We need 90 a year of one half of a half-lapped knee hinge for a child's brace. The hinge is 10 mm thick overall, and this half is drawn pointing up from the pivot, which is the datum.

Its neighbours:
- An upright bar, 18 × 4.76 mm, centred 17 mm ahead of the pivot. It starts 21 mm above it, lies flush in the front face, and is held by M4 × 10 screws at 28 and 40 mm.
- The lower half. Its cheek, 4.55 mm thick, lies at the front face. It has a head of 16 mm radius, and a straight stop edge from the head to a corner 27 mm ahead of the pivot. A spring and shim take 0.9 mm between the cheeks.
- A bearing nut: flange 9 × 1.5 mm, seat 6.02 mm, nose 5.92 mm. In some hinges it comes from the back and this half grips the seat; in others it comes from the front, this half turns on the nose and a 9 mm washer lies at the back.

The leg must stop dead straight under 11 N m, and bend to 146 degrees. Grease and sweat are present.

The knuckle has to be a bearing, a stop and a bar clamp in 10 mm of thickness. I mill it from 6061-T6 flat bar in two set-ups and hard anodise it, which gives the bore a running surface.

Its own cheek is at the back and 4.55 mm thick, what remains after the other cheek, spring and shim. The head has a 16 mm radius. The front half is cut away to the other knuckle's outline, and this leaves a straight shoulder that meets the stop edge along about 18 mm when the leg is straight.

One 6 mm reamed bore serves both duties: anodising closes it by about 0.025 mm, so the seat is tight and the nose is free. The nut's flange, or the washer, sinks into a 9.5 mm recess.

The bar's channel is 18.3 mm wide in a 24 mm body. Its floor is 5.24 mm thick, all of it thread for the screws. Across channel and screw, 11 N m on 755 mm³ is 15 MPa.

CAD program (CadQuery, mm):

```python
"""Base knuckle."""

import math
import cadquery as cq

KNEE_X = 17
PLAY = 0.4  # round the other knuckle's head
M4 = 4
CUTTER_R = 1.7  # milled inside corners
PIVOT_D = 6
SHIM_T = 0.3
KNUCKLE_T, KNUCKLE_W, KNUCKLE_L, KNUCKLE_R = 10, 24, 46, 16
KNUCKLE_NOSE, KNUCKLE_NECK, KNUCKLE_BROW, NECK_R = 27, 21.5, 9, 5  # stop corner ahead of the pivot; rear and front corner above it
DISC_FITTED = 0.6
CHEEK = (KNUCKLE_T - DISC_FITTED - SHIM_T) / 2
CHANNEL_FROM, KNUCKLE_SCREWS = 21, (28, 40)  # from the pivot
CHANNEL_PLAY = 0.3
FLANGE_T = 1.5
FLANGE_SEAT_D = 9.5
BAR_W = 18
BAR_T = 4.76


def side(y):
    """A workplane seen from the left: its x is x, its y is z, and it extrudes toward -y."""
    return cq.Workplane("XZ", origin=(0, y, 0))


def belt(plane, wheels):
    """Lines and arcs round circles (x, y, r): r > 0 turns left, r < 0 right, r = 0 is a point."""
    def on(x, y, r, a):
        return x + r * math.sin(a), y - r * math.cos(a)

    path, last = plane.moveTo(*wheels[0][:2]), None
    for (x0, y0, r0), (x1, y1, r1) in zip(wheels, wheels[1:]):
        way = math.atan2(y1 - y0, x1 - x0) - math.asin((r1 - r0) / math.hypot(x1 - x0, y1 - y0))
        if r0 and last is not None:
            turn = (way - last) % math.copysign(math.tau, r0)
            path = path.threePointArc(on(x0, y0, r0, last + turn / 2), on(x0, y0, r0, last + turn))
        path = path.lineTo(*on(x1, y1, r1, way))
        last = way
    return path.close()


def wheel(before, corner, after, r):
    """The circle that rounds a corner."""
    before, corner, after = (cq.Vector(*p[:2]) for p in (before, corner, after))
    a, b = (corner - before).normalized(), (after - corner).normalized()
    centre = corner + (b - a).normalized() * (r / math.cos(a.getAngle(b) / 2))
    return centre.x, centre.y, math.copysign(r, a.cross(b).z)


def knuckle_outline(plane, way):
    """way: -1 with the shank down, 1 with it up."""
    front, rear = -KNEE_X - KNUCKLE_W / 2, -KNEE_X + KNUCKLE_W / 2
    nose, brow, heel, back = (-KNUCKLE_NOSE, 0, 0), (front, way * KNUCKLE_BROW), (front, way * KNUCKLE_L), (rear, way * KNUCKLE_L)
    neck = (rear + NECK_R, way * KNUCKLE_NECK, way * NECK_R)
    path = [nose, wheel(nose, brow, heel, 20), wheel(brow, heel, back, 1), wheel(heel, back, (rear, 0), 1), neck, (0, 0, -way * KNUCKLE_R), nose]
    return belt(plane, path)


way = 1
cap = False

lap = KNUCKLE_T if cap else KNUCKLE_T - CHEEK
lap_depth = KNUCKLE_T - CHEEK

other_knuckle = (
    knuckle_outline(side(lap), -way).extrude(lap_depth)
    .union(side(lap).circle(KNUCKLE_R + PLAY).extrude(lap_depth))
    .union(side(lap).center(KNUCKLE_R - 3, 0).rect(2 * KNUCKLE_R, 2 * KNUCKLE_L).extrude(lap_depth))
)
channel = (
    side(BAR_T)
    .center(-KNEE_X, way * (CHANNEL_FROM + KNUCKLE_L / 2))
    .rect(BAR_W + CHANNEL_PLAY, KNUCKLE_L)
    .extrude(BAR_T)
    .edges("|Y")
    .fillet(CUTTER_R)
)
screws = side(KNUCKLE_T).pushPoints([(-KNEE_X, way * z) for z in KNUCKLE_SCREWS]).circle(M4 / 2).extrude(KNUCKLE_T)
pivot = side(KNUCKLE_T).circle(PIVOT_D / 2).extrude(KNUCKLE_T)
flange_seat = side(FLANGE_T if cap else KNUCKLE_T).circle(FLANGE_SEAT_D / 2).extrude(FLANGE_T)

result = (
    knuckle_outline(side(KNUCKLE_T), way)
    .extrude(KNUCKLE_T)
    .cut(other_knuckle)
    .cut(channel)
    .cut(screws)
    .cut(pivot)
    .cut(flange_seat)
)
```
